- Each front corner of a robot has a lamp window in its 4 mm side cover. This part closes the window from inside and spreads the light of an LED board.
- The cover is upright here. Outside, it turns with a radius of 150 mm from the front into a flat flank.
- The window is 42 mm high with 16 mm corners. It starts on the flank, 101 mm behind the end of the curve, and runs round the corner to 9 mm from the cover's front edge, measured along the inside.
- The flat LED board comes to 8.6 mm behind the outer skin.
- Left and right windows mirror each other.
- Disinfectant is used daily; 600 pieces a year.

Between the cover's inside and the board's ends there are 4.6 mm. A 3 mm lens with a 0.1 mm glue line fits there and leaves 1.5 mm to the board. Opal acrylic spreads the light at this short distance better than clear sheet would.

The lens follows the corner and then runs straight along the flank, so it is cut flat and bent hot over a form. It is 54 mm high and 277 long, measured on the outer skin. This gives a bonding border of 6 mm above and below, 8 at the rear and about 7 at the front, where it still ends 2 mm inside the cover's edge.

Upper and lower halves are alike, so one piece turned over fits the other side. A single form makes both.

Disinfectants with alcohol craze and crack acrylic that is under stress, and cutting and bending leave stress in it. Shape and size don't cure that, so after bending each lens is annealed on its form, 3 hours at 80 °C, and cooled slowly before it is glued in. This keeps the form busy for most of a day. It is therefore made 360 mm wide and takes six lenses side by side, so a year's 600 need 100 rounds in the oven.

CAD program (FreeCAD, mm):

```python
"""Front lens, as it sits on the left. x runs forward and y to the left from the robot's middle; z runs up from the window's mid-height."""

import math
import FreeCAD as App
import Part
from FreeCAD import Vector

WALL, BOND = 4, 0.1  # covers, and the glue line between them
WHITE_Y = 318
FRONT_PLAN = (0, 1200, 150, WHITE_Y)  # apex x, crown radius, corner radius, half width; the next line takes over all but the first
NOSE_PLAN = (505, *FRONT_PLAN[1:])
FRONT_Y = 230  # the side cover ends here
LAMP_X = 240
LAMP_H = 42
LENS_T = 3  # opal acrylic, annealed on its form after bending, 3 hours at 80 °C, or disinfectant cracks it


def corner_of(plan):
    """Centre x of a plan's corner arcs, and the angle in radians at which they leave the crown."""
    apex, crown, corner, half = plan
    turn = math.asin((half - corner) / (crown - corner))
    return apex - (-1 if apex < 0 else 1) * (crown - (crown - corner) * math.cos(turn)), turn


def knees(plan):
    """How far along the skin the corner begins and ends."""
    turn = corner_of(plan)[1]
    return plan[1] * turn, plan[1] * turn + plan[2] * (math.pi / 2 - turn)


def run_to(plan, y):
    """How far along the skin its corner reaches that y."""
    return knees(plan)[0] + plan[2] * (math.asin((y - plan[3] + plan[2]) / plan[2]) - corner_of(plan)[1])


def along(plan, s, inset=0.0):
    """The point s along the skin from the middle toward +y, and the outward normal there."""
    apex, crown, corner, half = plan
    way, side, (cx, turn), (s1, s2) = -1 if apex < 0 else 1, math.copysign(1, s), corner_of(plan), knees(plan)
    if abs(s) <= s1:
        angle, x, y, radius = abs(s) / crown, apex - way * crown, 0, crown
    else:
        angle, x, y, radius = min(turn + (abs(s) - s1) / corner, math.pi / 2), cx - way * max(abs(s) - s2, 0), half - corner, corner
    normal = (way * math.cos(angle), side * math.sin(angle))
    return (x + (radius - inset) * normal[0], side * y + (radius - inset) * normal[1]), normal


SIDES = (-1, 1)
GLUED = WALL + BOND


def strip(plan, inset, thick, s0, s1, z0, z1):
    """A curved wall that follows a plan from s0 to s1, with square ends."""
    stops = [s0, *sorted(side * k for k in knees(plan) for side in SIDES if s0 < side * k < s1), s1]
    edges = []
    for depth, across, run in ((inset, inset + thick, stops), (inset + thick, inset, stops[::-1])):
        for a, b in zip(run, run[1:]):
            points = [Vector(*along(plan, s, depth)[0], z0) for s in (a, (a + b) / 2, b)]
            if abs(a + b) / 2 > knees(plan)[1]:
                edges.append(Part.LineSegment(points[0], points[2]).toShape())
            else:
                edges.append(Part.Arc(*points).toShape())
        ends = [Vector(*along(plan, run[-1], d)[0], z0) for d in (depth, across)]
        edges.append(Part.LineSegment(*ends).toShape())
    profile = Part.Face(Part.Wire(edges))
    return profile.extrude(Vector(0, 0, z1 - z0))


start = knees(NOSE_PLAN)[1] + corner_of(NOSE_PLAN)[0] - LAMP_X + 8
lens = strip(NOSE_PLAN, GLUED, LENS_T, run_to(NOSE_PLAN, FRONT_Y + 4), start, -LAMP_H / 2 - 6, LAMP_H / 2 + 6)

result = lens
Part.show(result)
```
